Current has to get from a screw terminal outside a furnace's insulation to the end of a heating coil inside.

Datum: furnace axis at the middle of one heater, x along the axis, z up.

- Coil: FeCrAl wire 1.2 mm, inside diameter 5.8 mm, pitch 2.4 mm. It lies along x at y = 59.8, z = -11.9 and ends at x = 96.
- Terminal: vertical bore at x = 105, y = 61.7, for wire up to 2 mm. Its clamp screw is at z = -138, and the bore is open from z = -61 down.
- Joint at the coil: welded, good for 1100 °C in air.
- Current 6.5 A. The connection should run clearly cooler than the coil's wire.
- Eight to a furnace, 320 a year.

Only a heating alloy lasts at 1100 °C in air, and FeCrAl welds to the coil without a mixed joint. To run cooler than the coil the wire must be thicker. At 2 mm, the most that the terminal takes, it has 2.8 times the section of 1.2 mm wire. It then gives off 6.5² x 0.46 ohm/m = 19 W per metre, against 54 for the coil's wire.

The shape is one right-angle bend, on a 2.5 mm radius. The short leg is 15 mm long. Its last 6 mm lie inside the coil's end, against about two and a half turns, which gives the weld several places to hold. The long leg is 131 mm and drops straight into the terminal's bore. It ends at z = -143, 5 mm past the clamp screw, so the screw bears on full wire.

It is cut and bent cold.

The part in CadQuery (millimetres):

```python
"""Coil lead. The origin is the corner where the centre lines of its two legs meet: x = 105, y = 61.7, z = -12.3 from the brief's datum."""

from math import cos, radians
import cadquery as cq


def row(pitch, count, middle=0):
    return [middle + pitch * (k - (count - 1) / 2) for k in range(count)]


COIL_WIRE = 1.2
COIL_D = 7
COIL_R = 61
SHELL_COILS = 8  # to a heater shell, sixteen in series a zone
COIL_STEP = 180 / SHELL_COILS
COIL_ANGLES = row(COIL_STEP, SHELL_COILS)
LEAD_D, LEAD_LAP, LEAD_END, LEAD_BEND = 2, 15, -143, 2.5
LEAD_R = COIL_R + (COIL_D - COIL_WIRE - LEAD_D) / 2
LEAD_DROP = LEAD_R * cos(radians(COIL_ANGLES[-1]))
COIL_LEAD_WAY = (
    cq.Workplane("XZ")
    .moveTo(-LEAD_LAP, 0)
    .lineTo(-LEAD_BEND, 0)
    .tangentArcPoint((0, -LEAD_BEND), relative=False)
    .lineTo(0, LEAD_END + LEAD_DROP)
)

lead = (
    cq.Workplane("YZ", origin=(-LEAD_LAP, 0, 0))
    .circle(LEAD_D / 2)
    .sweep(COIL_LEAD_WAY)
)

result = lead
```
